A console stands on two hollow posts. Design the sheet that closes a post's rear; turned over, it must fit the other post. Widths count from the truck's centre line, heights from the floor.

The post's side plates have their outer faces at 376 and 440 mm. Its foot plate ends at 837. The console above is 900 mm wide, with its underside at 1,520 and 75 mm corner radii. A 2 mm strip curves from the post's inner side to under the console: its visible face runs up at 374, turns through R66 and runs inward at 1,508, to 300.

An emergency stop sits in this face at 408, 1,150 up. Its mounting plate has 4.5 mm holes 40 mm above and below centre. The contacts behind it are 30 mm wide and 38 high and must pass through. A hand may hit it with 200 N. 200 a year.

Seen from behind, this sheet draws the whole shape of the post, so it is one piece from foot to console. It follows the curved strip's visible face with the same R66, and lies round the console's corner with 0.5 mm to spare. Only that thin gap shows where post and console meet, except over the outer 4 mm: there the sheet ends level at 1,550, and the gap opens to 7 mm in height at the post's outer face.

It is 3 mm S235, laser-cut and welded to the side plates. That thickness holds four turns of an M4 thread, so the stop's mounting plate screws straight on and no nuts are needed inside a closed post.

The opening is 38 x 54 mm with R5 corners. The contacts pass with 4 mm at each side, and about 14 mm of sheet remains beside the opening to take a blow on the button.

The sheet is flat and its threads go right through, so the same part turned over closes the other post. Its edges are broken by hand before painting.

The part in CadQuery (millimetres):

```python
"""Upright back."""

import math
import cadquery as cq

EDGE_BREAK = 0.5  # radius of the cut edges that a hand meets; they are dressed at the bench before coating
BRIDGE_Z = 825
UP_IN = 376
UP_OUT = 440
UP_T = 4
STRIP_T = 3
FOOT_T = 12
PAD_T = 10
COVE_R = 66
UP_LOW = BRIDGE_Z + FOOT_T
CONSOLE_W = 900
CONSOLE_H = 370
CONSOLE_R = 75
CONSOLE_LOW = 1520
CONSOLE_Z = CONSOLE_LOW + CONSOLE_H / 2
PAD_Z = CONSOLE_LOW - PAD_T
REAR_STOP = ((UP_IN + UP_OUT) / 2, 1150)
STOP_PLATE_SCREWS = [(0, -40), (0, 40)]


def centred(w, h, r, at):
    """A block of the strip's thickness with rounded corners, centred at (u, v)."""
    return cq.Workplane("XY", origin=(*at, 0)).rect(w, h).extrude(STRIP_T).edges("|Z").fillet(r)


def saddle(x):
    """The height of the console's rounded underside at x."""
    return CONSOLE_LOW + CONSOLE_R - math.sqrt(CONSOLE_R ** 2 - (x - CONSOLE_W / 2 + CONSOLE_R) ** 2)


def portal():
    """An upright seen from the front: its cove, and the saddle that the console lies in."""
    x, low = UP_IN - COVE_R - 10, PAD_Z - 2
    top = saddle(UP_OUT - UP_T) - 1
    return (
        cq.Workplane("XY")
        .moveTo(UP_IN - 2, UP_LOW)
        .lineTo(UP_OUT, UP_LOW)
        .lineTo(UP_OUT, top)
        .lineTo(x, top)
        .lineTo(x, low)
        .lineTo(UP_IN - 2 - COVE_R, low)
        .tangentArcPoint((UP_IN - 2, low - COVE_R), relative=False)
        .close()
        .extrude(STRIP_T)
        .cut(centred(CONSOLE_W + 1, CONSOLE_H + 1, CONSOLE_R + 0.5, (0, CONSOLE_Z)))
    )


plate = portal().cut(centred(38, 54, 5, REAR_STOP))

# the outline and the window are rounded on both sides, but not the screw holes
plate = plate.faces("|Z").edges().fillet(EDGE_BREAK)
plate = (
    plate.faces(">Z")
    .workplane(origin=(*REAR_STOP, 0))
    .pushPoints(STOP_PLATE_SCREWS)
    .hole(4)
)

result = plate
```
